Cover the electronics in a spraying drone's nose, 4,000 a year. Datum: ground level under the machine's centre; x left, y rearward, z up.

- Belly cover: meets it at z = 318 over the camera (78 mm wide) and at about 304 beside it; from there the seam rises to 321.5 at y = -250.
- Cross-member: its top runs from z = 380 at y = -244 through 388 at y = -200 to 394 at y = -162. M4 threads at x = ±62, y = -180, z = 391. The arms' hinges need the sides open behind y = -268.
- Foam walls: 8 mm thick, at x = ±99. They shut the electronics off from the open hinges, and stand 0.7 mm into the cover's inside.
- Two satellite antennas: M10 studs at x = ±137, y = -175, standing at z = 461 with clear sky.
- Upward radar: hangs at z = 420, two screws at x = ±24, y = -284, and looks up through the cover. A compass sits under the roof at y = -235.
- Blades sweep 419 mm round x = ±555, y = -495, between z = 400 and 440.

It faces sun, pesticide and daily hosing.

The radar looks through this cover, so it can't be metal. PC-ABS lets radio waves pass, is tough, and moulds into one shell with a 2 mm skin. Left bare, it turns brittle in the sun, and the solvents in pesticides can crack it. So the outside gets a two-pack polyurethane paint, with a thinner that doesn't attack PC-ABS, and without metal flakes, which would blind the radar.

The shell is about 350 mm wide and narrows toward its roof. Even its widest front corner stays 25 mm from the blades' circle in plan. A raised spine, 76 mm wide, makes room for the radar, which screws to two posts under it. Two round turrets lift the antennas 30 mm above the roof.

Two hollow posts run from the roof down to the cross-member. Their screws sit at the bottom, so tightening presses on solid plastic and doesn't bend the roof. But the posts are open at the top: water from the hose stands there, and through unsealed 4.5 mm screw holes it would seep down to the electronics. So each screw goes in with neutral-cure silicone under its head, enough to cover the seat as well, which the paint hardly reaches.

The lower edge follows the belly's seam and steps over the camera. At the sides it stops 0.3 mm above the cross-member and leaves the hinges free. The rim goes on over a bead of sealant. The walls are drafted so that the core, which also forms the hinge openings, draws straight down.

CAD program (FreeCAD, mm):

```python
"""Nose cover, for the cross-member that is called the node here. Its rim, like the belly's, goes on over a formed bead of sealant, which isn't drawn.
Paint covers its outside, and silicone seals the screws in their wells; neither is drawn"""

import FreeCAD as App
import Part
from FreeCAD import Vector
from math import atan2, copysign, cos, pi, radians, sin, tan, tanh


def plane(origin, x_dir, z_dir):
    x, z = Vector(*x_dir).normalize(), Vector(*z_dir).normalize()
    return App.Placement(Vector(*origin), App.Rotation(x, z.cross(x), z, "ZXY"))


ALONG_X = plane((0, 0, 0), (0, 1, 0), (1, 0, 0))    # u = y, v = z
ALONG_Y = plane((0, 0, 0), (1, 0, 0), (0, -1, 0))   # u = x, v = z
SIDES = (1, -1)


def slope(angle):
    return tan(radians(angle))


def mirrored(half):
    return [*half, *[(-c[0], *c[1:]) for c in reversed(half)]]


def box(x0, x1, y0, y1, r=0):
    return [(x0, y0, r), (x1, y0, r), (x1, y1, r), (x0, y1, r)]


ARM_Z = 360
HINGE_Y = 195
LEAN = 9.5              # hinge pins lean forward, so that the arms fold one above the other
DRAFT = 1
FLANGE_OUT = 28.6
PLUMB = Vector(0, -sin(radians(LEAN)), cos(radians(LEAN)))
LEVEL = Vector(0, cos(radians(LEAN)), sin(radians(LEAN)))
COVER_SCREW = (62, 180)
SKIN, SEAM_Z, ROOF_Z, COVER_GAP = 2, 318, 431, 0.3
NOSE_Y, NOSE_BACK, NOSE_DRAFT = -311, -158, 3
NOSE_FRONT = [(-20, NOSE_Y, 0), (62, NOSE_Y, 400), (159, -294, 30)]
NOSE_PLAN = [*NOSE_FRONT, (179, -210, 160), (179, NOSE_BACK, 24), (-20, NOSE_BACK, 0)]
ROOF_PLAN = [(-20, -254, 0), (48, -254, 300), (116, -236, 20), (122, -208, 40), (122, -186, 14), (-20, -186, 0)]
NOSE_LINE = [(0, 290, 0, 0, 3), (0, 316, 20, 0, 3), (0.5, 339, 14, 0, 0), (0, 386, 12, 10, -3.5), (58, 425, 34, 0, 0), (100, ROOF_Z, 0, 0, 0)]
SEAM_LINE = [(-340, 286), (-289, SEAM_Z, 30), (-250, 321.5)]    # y and z: it rises from the camera toward the corners
LIP, LIP_Z, LIP_BLEND, WIDEST_Z = 6, 329, 8, 309    # the nose's front flares out to its lip
CHIN_HALF, HINGE_GAP_Y = 39, -268
SPINE_Y, SPINE_TOP, SPINE_BLEND, DOME_AT, DOME_Z = -312, 433.5, 2, (137, -175), 461
UP_RADAR_Y, UP_RADAR_Z, UP_RADAR_SCREWS = -284, 420, [(24 * s, 0) for s in SIDES]


def outline(corners, inset=0):
    """The closed run of edges through corners (x, y) or (x, y, radius), moved inward by inset."""
    points = [Vector(c[0], c[1], 0) for c in corners]
    hand = copysign(1, sum(a.cross(b).z for a, b in zip(points, points[1:] + points[:1])))
    bends = []
    for i, (corner, p) in enumerate(zip(corners, points)):
        a, b = (p - points[i - 1]).normalize(), (points[(i + 1) % len(points)] - p).normalize()
        turn = atan2(a.cross(b).z, a.dot(b))
        p = p + Vector(-a.y - b.y, a.x + b.x, 0) * (hand * inset / (1 + a.dot(b)))
        radius = max(corner[2] - inset * hand * copysign(1, turn), 0.2) if corner[2:] and corner[2] else 0
        reach = radius * tan(abs(turn) / 2)
        start, end, arc = p - a * reach, p + b * reach, None
        if (end - start).Length > 1e-6:
            centre = start + Vector(-a.y, a.x, 0) * copysign(radius, turn)
            first = atan2(a.y, a.x) - copysign(pi / 2, turn)
            circle = Part.Circle(centre, Vector(0, 0, 1), radius)
            arc = Part.ArcOfCircle(circle, min(first, first + turn), max(first, first + turn)).toShape()
        bends.append((start, arc, end))
    edges = []
    for (_, arc, end), (following, _, _) in zip(bends, bends[1:] + bends[:1]):
        if arc:
            edges.append(arc)
        edges.append(Part.makeLine(end, following))
    return edges


def tiers(levels):
    """A ruled loft through levels (z, corners, inset)."""
    wires = []
    for z, corners, inset in levels:
        wire = Part.Wire(outline(corners, inset))
        wire.translate(Vector(0, 0, z))
        wires.append(wire)
    return Part.makeLoft(wires, True, True)


def pad(corners, z0, z1, place):
    """An extrusion from z0 to z1 along the place's z axis."""
    face = Part.Face(Part.Wire(outline(corners)))
    face.Placement = place * App.Placement(Vector(0, 0, z0), App.Rotation())
    return face.extrude(place.Rotation.multVec(Vector(0, 0, z1 - z0)))


def pegs(spots, d, z0, z1, draft=0):
    """A round boss at each spot, d across at z0 and narrowing toward z1 by draft."""
    height = abs(z1 - z0)
    way = Vector(0, 0, copysign(1, z1 - z0))
    return [Part.makeCone(d / 2, d / 2 - height * slope(draft), height, Vector(x, y, z0), way) if draft
            else Part.makeCylinder(d / 2, height, Vector(x, y, z0), way) for x, y in spots]


def middle(edge):
    return edge.valueAt(edge.getParameterByLength(edge.Length / 2))


def meeting(edges, *skins):
    """The edges that lie on all those skins."""
    return [e for e in edges if all(skin.distToShape(Part.Vertex(middle(e)))[0] < 0.01 for skin in skins)]


def top_edges(shape, z):
    """The edges around its top, at that height."""
    return [e for e in shape.Edges if abs(e.CenterOfMass.z - z) < 0.01]


def flange_face(y):
    """A point and the normal of the node's upper flange, behind (-1) or ahead of (1) the pins."""
    return Vector(0, 0, FLANGE_OUT), Vector(0, y * slope(DRAFT), 1)


def flange_spot(x, y):
    """Where a plumb line, y from the machine's middle, meets that flange."""
    start = Vector(x, 0, 0) + LEVEL * (y - HINGE_Y)
    origin, normal = flange_face(copysign(1, (start + PLUMB * FLANGE_OUT).y))
    return start + PLUMB * ((origin - start).dot(normal) / PLUMB.dot(normal))


def hull(wall=0):
    """The nose: one half is lofted through even rows along its side line, and mirrored."""
    run, count = 56, 30

    def row(share, z):
        a, b = next(pair for pair in zip(NOSE_LINE, NOSE_LINE[1:]) if pair[1][1] - z > -0.001)
        pitch, roll = (slope(u + (v - u) * (z - a[1]) / (b[1] - a[1])) for u, v in zip(a[3:], b[3:]))
        inset = (z - WIDEST_Z) * slope(NOSE_DRAFT) * (1 - share) + wall * (1 - share ** 2)
        height = z - wall * (1 - (1 - share) ** 2)
        place = plane((0, NOSE_Y, height), (1, 0, roll), (-roll, -pitch, 1))
        plan = [[u + (v - u) * share for u, v in zip(*pair)] for pair in zip(NOSE_PLAN, ROOF_PLAN)]
        for corner in plan[:len(NOSE_FRONT)]:
            corner[1] += LIP * (1 + tanh((z - LIP_Z) / LIP_BLEND)) / 2
        to_local = place.inverse()
        spots = [to_local.multVec(Vector(x, y, height + x * roll + (y - NOSE_Y) * pitch)) for x, y, _ in plan]
        wire = Part.Wire(outline([(p.x, p.y, corner[2]) for p, corner in zip(spots, plan)], inset))
        wire.Placement = place
        return wire

    # the side line is open, so its closing edge is left out
    path = Part.Wire(outline([(c[0] * run / 100, c[1], c[2]) for c in NOSE_LINE])[:-1])
    rows = [row(p.x / run, p.y) for p in sorted(path.discretize(count + 1), key=lambda p: p.y)]
    form = Part.makeLoft(rows, True, False, False, 8)
    half = form.common(Part.makeBox(300, 400, 400, Vector(0, -450, 200)))
    return half.fuse(half.mirror(Vector(0, 0, 0), Vector(1, 0, 0))).removeSplitter()


def nose_form(wall=0):
    """The hull with its raised spine, and the two antenna turrets."""
    top, foot = SPINE_TOP - wall, SEAM_Z - 1 - wall
    corners = box(-38, 38, SPINE_Y, -205, 9)
    spine = tiers([(foot, corners, wall), (top, corners, wall + (top - foot) * slope(DRAFT))])
    spine = spine.makeFillet(6.5 - wall, top_edges(spine, top))
    body = hull(wall)
    blended = body.fuse(spine).removeSplitter()
    edges = [e for e in blended.Edges if middle(e).z > SEAM_Z]
    blended = blended.makeFillet(SPINE_BLEND + wall / 2, meeting(edges, body.Shells[0], spine.Shells[0]))
    turrets = []
    for s in SIDES:
        turret = Part.makeCone(29.5 - wall, 27.5 - wall, DOME_Z - wall - 380, Vector(s * DOME_AT[0], DOME_AT[1], 380))
        turrets.append(turret.makeFillet(7 - wall, top_edges(turret, DOME_Z - wall)))
    return [blended, *turrets]


NODE_PLACE = plane((0, -HINGE_Y, ARM_Z), (-1, 0, 0), PLUMB)


def cover_seat(x, y):
    """A point and the normal of the node's face on which a cover's screw well stands."""
    spot = flange_spot(-x, abs(y))
    normal = flange_face(copysign(1, spot.y))[1]
    return NODE_PLACE.multVec(spot), NODE_PLACE.Rotation.multVec(normal)


WELL_SEAT = 3.4
ROOF_FALL = [(-186, 430.3), (-170, 416.3)]      # y and z: a line within the roof's skin, where it falls to the rear wall


def well_posts(spots, skin_z):
    """Posts from the node to the middle of a cover's skin."""
    above = pad([*ROOF_FALL, (-170, 440), (-186, 440)], -250, 250, ALONG_X)
    posts = []
    for x, y in spots:
        seat, normal = cover_seat(x, y)
        post = pegs([(x, y)], 12.6, seat.z - 2, skin_z - SKIN / 2, -DRAFT)[0]
        posts.append(post.cut(Part.makeCylinder(8, 5, seat, normal * -1)).cut(above))
    return posts


def well_holes(spots, skin_z):
    """Hollows for those posts, down to a flat seat for each screw."""
    hollows = []
    for x, y in spots:
        z = cover_seat(x, y)[0].z
        hollows += pegs([(x, y)], 8.8, z + WELL_SEAT, skin_z + 1, -DRAFT)
        hollows += pegs([(x, y)], 4.5, z - 2, z + WELL_SEAT + 1, -DRAFT)
    return hollows


NOSE_WELLS = [(s * COVER_SCREW[0], -COVER_SCREW[1]) for s in SIDES]


def by_node(y, z):
    """A place in the front node's section, as y and z of the machine."""
    p = NODE_PLACE.multVec(Vector(0, y, z))
    return p.y, p.z


def flange_line(side, gap, *places):
    return [by_node(y, side * (FLANGE_OUT - abs(y) * slope(DRAFT) + gap)) for y in places]


def under_seam():
    """All that lies under the covers' seam, which steps over the camera and runs on under the node."""
    room = pad([(-400, 200), (-400, SEAM_LINE[0][1]), *SEAM_LINE, *flange_line(-1, COVER_GAP, 45, 0, -110), (-80, 200)], -250, 250, ALONG_X)
    chin = pad(mirrored([(CHIN_HALF + 12, 270), (CHIN_HALF, SEAM_Z)]), 270, 400, ALONG_Y)
    return room.fuse(chin).removeSplitter()


def nose_openings():
    """Room for the node and its latches. The skirt and the rear wall come down to the node's upper flange."""
    eave = flange_line(1, COVER_GAP, 45, 0, -110)
    front = (HINGE_GAP_Y, eave[0][1] + (HINGE_GAP_Y - eave[0][0]) * slope(LEAN), 4)
    return [pad([(HINGE_GAP_Y - 5, 300), front, *eave, (eave[-1][0], 300)], -250, 250, ALONG_X), under_seam()]


posts = [(x, UP_RADAR_Y) for x, _ in UP_RADAR_SCREWS]

cover, *turrets = nose_form()
for turret in turrets:
    cover = cover.fuse(turret)
cover = cover.removeSplitter()
for room in nose_form(SKIN) + nose_openings():
    cover = cover.cut(room)
for well in well_posts(NOSE_WELLS, ROOF_Z):
    cover = cover.fuse(well)
cover = cover.removeSplitter()
for hollow in well_holes(NOSE_WELLS, ROOF_Z):
    cover = cover.cut(hollow)
for peg in pegs(posts, 6.4, SPINE_TOP - 1, UP_RADAR_Z, DRAFT):
    cover = cover.fuse(peg)
for hole in pegs(posts, 2.4, UP_RADAR_Z, ROOF_Z - 1, 0.5):
    cover = cover.cut(hole)
for hole in pegs([(s * DOME_AT[0], DOME_AT[1]) for s in SIDES], 10.4, DOME_Z - SKIN, DOME_Z):
    cover = cover.cut(hole)

result = cover.removeSplitter()
Part.show(result)
```
